We need the iron part of an induction motor's rotor. The stator round it has a 120 mm bore, is 130 mm long and has 36 evenly spaced slots; leave 0.3 mm of gap all round. The shaft's seat is 38.07 mm across, and the core has to grip it well enough for 64 N m without a key.

Aluminium conductors will be cast lengthwise through the core and joined by a ring at each end. They need at least 2,500 mm² of section in all, and molten metal must not escape at the outside. The motor has six poles, and it must start smoothly from any position, without sticking or humming. Volume is 20,000 a year.

The field in the rotor alternates, so the core is stacked from stamped 0.5 mm electrical steel, 130 mm long to match the stator.

There are 33 conductor slots of 85 mm², 2,800 mm² in all. 33 and 36 share only the factor 3, so at most three slot pairs line up at once. The stack is also twisted by 10°, one stator slot, which smooths the pull further.

Each slot widens from 1.4 mm at radius 35 to 5.6 mm at 57.5, which leaves teeth of an even 5.3 mm. It then narrows to 1.6 mm under a closed bridge that keeps the aluminium in. The bridge is 0.35 mm when finished, since a thick one leaks flux. The sheets are stamped 0.4 mm larger in radius, so the die cuts a sturdier 0.75 mm.

The 38 mm bore gives 0.07 mm of interference on the shaft. The outside is ground last, on the shaft, to 119.4 mm, so that the gap is true to the bearings.

The part in CadQuery (millimetres):

```python
"""Rotor core."""

import cadquery as cq

CORE_L = 130
STATOR_BORE = 120
AIR_GAP = 0.3
SLOTS = 36
ROTOR_D = STATOR_BORE - 2 * AIR_GAP
ROTOR_BORE = 38
BRIDGE = 0.35
BARS, SKEW, BAR = 33, 360 / SLOTS, [(35, 0.7), (57.5, 2.8), (ROTOR_D / 2 - BRIDGE, 0.8)]  # a bar's radii and half widths


def rotor_bars():
    """The bars, skewed by one stator slot."""
    bar = (
        cq.Workplane("XY", origin=(0, 0, -CORE_L / 2))
        .polyline([(r, -w) for r, w in BAR] + BAR[::-1])
        .close()
        .twistExtrude(CORE_L, SKEW)
    )
    return cq.Compound.makeCompound(
        [bar.rotate((0, 0, 0), (0, 0, 1), k * 360 / BARS).val() for k in range(BARS)]
    )


stock = 0

core = (
    cq.Workplane("XY", origin=(0, 0, -CORE_L / 2))
    .circle(ROTOR_D / 2 + stock)
    .circle(ROTOR_BORE / 2 - stock)
    .extrude(CORE_L)
    .cut(rotor_bars())
)

result = core
```
